Exhaust air from a gripper's ejector, about 92 l/min, must be quietened on its way sideways to the outlet, in two equal layers that fill 10 mm of depth, 600 layers a year. Seen along the ejector, whose axis lies at x = -12.5, y = 0, its 9 mm tail pokes 5.3 mm into the layers, and the outlet window in the solid layer behind them is 11 x 9 mm, centred on x = 8, y = 0. The cover's ribs frame a space from x = -25 to 17 and up to y = 12, open below until the cover stands on the gripper's deck at y = -8, with a round boss of 9.4 mm diameter at (-17, 12.5), and nothing else keeps the layers in while the cover is carried to the gripper.

Sound is best soaked up by the wall of the channel itself, so I cut the way for the air straight into felt. Each layer is 5 mm thick and laser-cut from sheet, which needs no tool.

The slot is 9 mm wide, as wide as the ejector's tail, and runs from the tail to the middle of the outlet window, 20.5 mm between centres. The jet strikes the solid layer behind, turns and flows along felt to the window. Two layers give a channel of 9 x 10 mm, in which 92 l/min move at about 17 m/s.

The outline is 42.5 mm wide for a 42 mm frame, so the felt grips by itself and stays in the cover during assembly. Its height is the frame's 20 mm. A round notch clears the boss, and as it lies off centre the layer goes in only one way, with its slot in line with the tail.

The part in FreeCAD (millimetres):

```python
"""Silencer duct."""

import FreeCAD as App
import Part
from FreeCAD import Vector

DECK = 25
FAR = 38
AXIS_Z, VALVE_X = 33, 12.5
SUCTION_X = -VALVE_X
DIFFUSER_TAIL_D = 9
COVER_BOSS = 4.7
END_SCREW = (-17, FAR, 45.5)  # the screw in the cover's round boss; only its x and its height count here
FELT_T, FELT_X, FELT_H, DUCT_END = 5, (-25, 17), 20, 8
FELT_GRIP = 0.5  # the felt is so much wider than its frame, and stays in the cover


def felt_block(thickness):
    """The silencer's outline, about the ejector's axis height. The notch for the screw's boss lets it in one way only."""
    block = Part.makeBox(FELT_X[1] - FELT_X[0] + FELT_GRIP, FELT_H, thickness,
                         Vector(FELT_X[0] - FELT_GRIP / 2, DECK - AXIS_Z, 0))
    corners = [e for e in block.Edges if e.BoundBox.ZLength > thickness / 2]
    block = block.makeFillet(1, corners)
    boss = Part.makeCylinder(COVER_BOSS, thickness + 2, Vector(END_SCREW[0], END_SCREW[2] - AXIS_Z, -1))
    return block.cut(boss)


def slot(x1, x2, d, thickness):
    r = d / 2
    wire = Part.Wire([
        Part.LineSegment(Vector(x1, -r, 0), Vector(x2, -r, 0)).toShape(),
        Part.Arc(Vector(x2, -r, 0), Vector(x2 + r, 0, 0), Vector(x2, r, 0)).toShape(),
        Part.LineSegment(Vector(x2, r, 0), Vector(x1, r, 0)).toShape(),
        Part.Arc(Vector(x1, r, 0), Vector(x1 - r, 0, 0), Vector(x1, -r, 0)).toShape(),
    ])
    return Part.Face(wire).extrude(Vector(0, 0, thickness))


duct = felt_block(FELT_T)
passage = slot(SUCTION_X, DUCT_END, DIFFUSER_TAIL_D, FELT_T + 2)
passage.translate(Vector(0, 0, -1))
duct = duct.cut(passage)

result = duct
Part.show(result)
```
